A sheet-metal cable tray runs beside a vertical stage and hangs on two supports; this is one of them. With x outward from the base's flank, y along the stage from the support's middle and z up from the mounting face, the base has M4 threads at y ±20, z 4.75. The tray's back lies at z 9.5 and reaches from x 30.5 to 94.5; it is fixed with M3 screws at x 57.5 and 74.5, y 0. The station's plate is at z 0, and an air cylinder hangs above z 18 near the flank. Tray and cable weigh well under 1 kg, but someone will lean on it: allow 100 N at the outer screw in any direction. 400 a year.

The hand load decides, not the tray. The arm fills the 9.5 mm between station plate and tray, and is 24 mm wide. With 100 N pulling away from the plate at the outer screw, 66.5 mm from the foot, it bends at 6650 / 361 = 18 MPa, which 6061-T6 carries easily.

The foot is 52 mm wide and 8 mm thick, so the two M4 screws stand clear on either side of the arm and a long key reaches them. They are only 4.75 mm from the edge about which the arm tips, so each takes 100 × 74.5 / 4.75 / 2 = 780 N, against 5.3 kN at yield.

The outline is a flat T with 3.5 mm radii in its corners, milled from plate in one piece. The tray screws' M3 threads go right through; the screw holes in the foot are drilled in a jig.

The model, in build123d:

```python
"""Tray arm."""

import math
from typing import NamedTuple
from build123d import *

WIDTH = 165
SIDE = WIDTH / 2
ARM_W = 24
ARM_T = 9.5
ARM_L, ARM_FOOT_W, ARM_FOOT_T, ARM_PITCH, ARM_R = 82, 52, 8, 40, 3.5
TRAY_SCREW_X = (140, 157)
DOWN = (0, 0, -1)
LEFT = (-1, 0, 0)
ON, UNDER = (Align.CENTER, Align.CENTER, Align.MIN), (Align.CENTER, Align.CENTER, Align.MAX)
PITCH = {2.5: 0.45, 3: 0.5, 4: 0.7, 5: 0.8, 6: 1}


class Holes(NamedTuple):
    """Like holes: their mouths, the way into the metal, and the depth from the mouth."""
    at: list
    way: tuple
    d: float
    depth: float
    blind: bool = False
    pitch: float = 0  # tapped
    reamed: bool = False
    bore: tuple = ()  # counterbore: diameter, depth
    sink: float = 0  # countersink or lead-in: diameter at the mouth
    flat: bool = False  # drilled with a flat bottom

    @property
    def pilot(self):
        """Diameter and depth of the drilled hole."""
        if self.pitch:
            return round(self.d - self.pitch, 2), self.depth + 2 * self.pitch * self.blind
        if self.reamed:
            return round(self.d - 0.2, 1), self.depth + self.blind
        return self.d, self.depth

    def mouths(self, below=0):
        return [Plane(p, z_dir=-Vector(self.way)).location * Pos(0, 0, -below) for p in self.at]

    def seats(self, *places):
        """Where the screws bear, for the piece at each of these places."""
        return [p * m for p in places or [Location()] for m in self.mouths(self.bore[1] if self.bore else 0)]

    def threads(self):
        return [{"male": False, "d": self.d, "pitch": self.pitch, "from": list(p), "to": list(Vector(p) + Vector(self.way) * self.depth)} for p in self.at]


def tapped(at, way, d, depth, blind=True):
    return Holes(at, way, d, depth, blind, PITCH[d])


def row(pitch, count):
    return [(k - (count - 1) / 2) * pitch for k in range(count)]


ARM_HOLES = {
    "arm screws": Holes([(ARM_FOOT_T, y, ARM_T / 2) for y in row(ARM_PITCH, 2)], LEFT, 4.5, ARM_FOOT_T),
    "tray screws": tapped([(x - SIDE, 0, ARM_T) for x in TRAY_SCREW_X], DOWN, 3, ARM_T, False),
}


def drill(*tables):
    for h in tables:
        with Locations(*h.mouths()):
            if h.d:
                Cylinder(h.d / 2, h.depth, align=UNDER, mode=Mode.SUBTRACT)
            if h.bore:
                Cylinder(h.bore[0] / 2, h.bore[1], align=UNDER, mode=Mode.SUBTRACT)
            if h.sink:
                mouth = h.bore[0] if h.bore else h.d
                Cone(mouth / 2, h.sink / 2, (h.sink - mouth) / 2, align=UNDER, mode=Mode.SUBTRACT)
        if h.blind:
            d, depth = h.pilot
            with Locations(*h.mouths(depth)):
                Cylinder(d / 2, depth, align=ON, mode=Mode.SUBTRACT)


def span(size, middle=0):
    return middle - size / 2, middle + size / 2


def corners(sketch, *points):
    return [v for v in sketch.vertices() if any(math.dist((v.X, v.Y), p) < 0.01 for p in points)]


with BuildPart() as arm:
    with BuildSketch() as outline:
        Rectangle(ARM_FOOT_T, ARM_FOOT_W, align=(Align.MIN, Align.CENTER))
        Rectangle(ARM_L, ARM_W, align=(Align.MIN, Align.CENTER))
        fillet(corners(outline, *[(ARM_FOOT_T, y) for y in span(ARM_W)]), ARM_R)
    extrude(amount=ARM_T)
    drill(*ARM_HOLES.values())

result = arm.part
```
